In the welded cage of a slope mower, this upright ties a 35 mm round tube that runs across the machine to another 35 mm round tube that runs fore and aft, with its axis 320 mm higher. A flat 6 mm pivot plate is welded to the upright's inboard side; its hinge lies 37 mm behind and 48 mm above the crossing with the lower tube's axis, and passes up to 2 kN in any direction in the fore-and-aft plane, twice the weight of the 100 kg cutting deck. A cover panel passes 14 mm inboard of the upright's axis, the machine works outdoors in wet grass, and 400 uprights are needed a year.

The pivot plate wants a flat side to lie on, which a round tube doesn't give, so I use square S355 tube. At 25 mm across it reaches 12.5 mm from its axis and stays clear of the panel at 14 mm.

The wall is 2 mm. A fore-and-aft pull of 2 kN, 48 mm up a 320 mm span, bends it with 2,000 × 48 × 272 / 320 = 82 N m if the ends are taken as hinged. The section modulus is about 1,190 mm³, so the stress is about 69 MPa. A slanting pull also acts on the hinge's 37 mm lever, and bends the upright sideways, since the middle of the pivot plate lies 15.6 mm inboard of its axis. Together they raise the stress to about 100 MPa against a yield of 355.

The tube is sawn to 294 mm and both ends are saddled to the round tubes. The two saddles lie at right angles, since the lower tube runs across and the upper one along. Each leaves 0.1 mm at its crown for fit-up before welding. Powder coat goes on with the finished cage.

CAD program (build123d, mm):

```python
"""Post."""

from build123d import *

AFT = Vector(1, 0, 0)
ACROSS = Vector(0, 1, 0)
WELD_GAP = 0.1
CAGE_D = 35
CAGE_WALL = 2
TOP_Z = 692
RAIL_Z = 372
POST_SIZE = 25


def drill(d, way, *points, reach=12):
    """Holes in the open part, reaching to both sides of each point."""
    add([Solid.make_cylinder(d / 2, 2 * reach, Plane(Vector(p) - Vector(way) * reach, z_dir=way)) for p in points], mode=Mode.SUBTRACT)


def shortened(path, start, end):
    path = [Vector(p) for p in path]
    return [path[0] + (path[1] - path[0]).normalized() * start, *path[1:-1], path[-1] + (path[-2] - path[-1]).normalized() * end]


def notch(cuts):
    """Saddles a tube's ends on what they are welded to: (centre, axis, diameter) of each."""
    for centre, axis, d in cuts:
        drill(d + 2 * WELD_GAP, axis, centre, reach=CAGE_D)


POST = shortened([(0, 0, 0), (0, 0, TOP_Z - RAIL_Z)], 13, 13)
POST_NOTCHES = [((0, 0, 0), ACROSS, CAGE_D), ((0, 0, TOP_Z - RAIL_Z), AFT, CAGE_D)]

with BuildPart() as upright:
    with BuildSketch(Plane.XY.offset(POST[0].Z)):
        RectangleRounded(POST_SIZE, POST_SIZE, 2 * CAGE_WALL)
        RectangleRounded(POST_SIZE - 2 * CAGE_WALL, POST_SIZE - 2 * CAGE_WALL, CAGE_WALL, mode=Mode.SUBTRACT)
    extrude(amount=POST[1].Z - POST[0].Z)
    notch(POST_NOTCHES)

result = upright.part
```
